When a shifter's wire is slack, a spring has to turn the wire spool back to its stop with at least 15 N mm. It lives in a ring-shaped pocket of the spool, between 6.2 and 8.3 mm radius, with 5.4 mm from the pocket's floor to the fixed plate above. One end holds in a 1.4 mm hole in the floor, 3.1 mm thick, with the wire at 185° and 7.35 mm from the axis. The top 0.6 mm of this hole is widened to 2.5 mm for the wire's bend. The other holds in a 2.5 mm hole in the plate, 2.5 mm thick, with the wire at 100° and the same radius. Angles count anticlockwise from above, with the spool at its stop. From there the spool turns 55° clockwise and back at each shift. Damp gets in. The yearly need is 300,000.

A torsion spring fits a ring-shaped pocket. It is 0.8 mm stainless spring steel 301, which stands the damp, coiled and bent by machine.

Once fitted, with the spool at its stop, the coil has a mean radius of 7.1 mm and 3.7 turns, which gives about 23 N mm per radian. It is wound up 50° at fitting, so it holds the spool home with 20 N mm. The model shows it in that state. It must be coiled to its free shape, with 3.54 turns of 7.38 mm mean radius and the upper hook at 50° when the lower one is at 185°; coiled as drawn, it would not press the spool home at all. After the 55° turn the 20 N mm rises to 42 N mm, and the wire is bent to 32 × 42 / (π × 0.8³) = 840 MPa, well below the strength of hard-drawn wire.

It is coiled right-handed, so the spool's turn winds it tighter. The inside then shrinks to about 6.4 mm radius, still clear of the pocket's 6.2 mm core. The hooks stand only 0.25 mm outside the coil's centre line, because the pocket leaves no room for longer legs. The upper one reaches 2.2 mm into the plate.

The model, in CadQuery:

```python
"""Spool spring as fitted, wound up 50°, with the spool at its stop; not its free shape.

The spool's axis is z, and z = 0 lies 0.5 mm above the pocket's floor.
"""

from math import acos, degrees
import cadquery as cq

SPOOL_SPRING = dict(wire=0.8, r=7.1, pitch=0.95, turns=3, hand=1, foot=(7.35, 185, -3.4), top=(7.35, 100, 3.6), preload=50)
HOOK_BEND = 1.6


def polar(r, angle, z=0):
    return cq.Vector(r, 0, z).transform(cq.Plane.XY().rotated((0, 0, angle)).rG) if False else cq.Vector(
        *(cq.Location((0, 0, 0), (0, 0, 1), angle) * cq.Location((r, 0, z))).toTuple()[0]
    )


def bent_wire(start, knee, end, radius):
    """Two straight lengths of wire with a bend at the knee."""
    bend_start = knee + (start - knee).normalized() * radius
    bend_end = knee + (end - knee).normalized() * radius
    return [
        cq.Edge.makeLine(start, bend_start),
        cq.Edge.makeTangentArc(bend_start, knee - start, bend_end),
        cq.Edge.makeLine(bend_end, end),
    ]


def spring_path(wire, r, pitch, turns, hand, foot, top, **_):
    """Centre line of a torsion spring, from its foot: hook, leg, coil from z = 0, leg, hook."""
    start, end = foot[1] + hand * degrees(acos(r / foot[0])), top[1] - hand * degrees(acos(r / top[0]))
    height = pitch * (turns + (end - start) * hand % 360 / 360)
    helix = cq.Wire.makeHelix(pitch, height, r, lefthand=hand < 0)
    coil = helix.rotate(cq.Vector(0, 0, 0), cq.Vector(0, 0, 1), start).Edges()[0]

    foot_knee = polar(foot[0], foot[1])
    top_knee = polar(top[0], top[1], height)
    foot_end = foot_knee + cq.Vector(0, 0, foot[2])
    top_end = top_knee + cq.Vector(0, 0, top[2])
    return cq.Wire.assembleEdges(
        [
            *bent_wire(foot_end, foot_knee, coil.startPoint(), HOOK_BEND * wire),
            coil,
            *bent_wire(coil.endPoint(), top_knee, top_end, HOOK_BEND * wire),
        ]
    )


path = spring_path(**SPOOL_SPRING)
d = SPOOL_SPRING["wire"]
reach, angle, drop = SPOOL_SPRING["foot"]

result = (
    cq.Workplane("XY", origin=polar(reach, angle, drop).toTuple())
    .circle(d / 2)
    .sweep(path, transition="transformed")
)
```
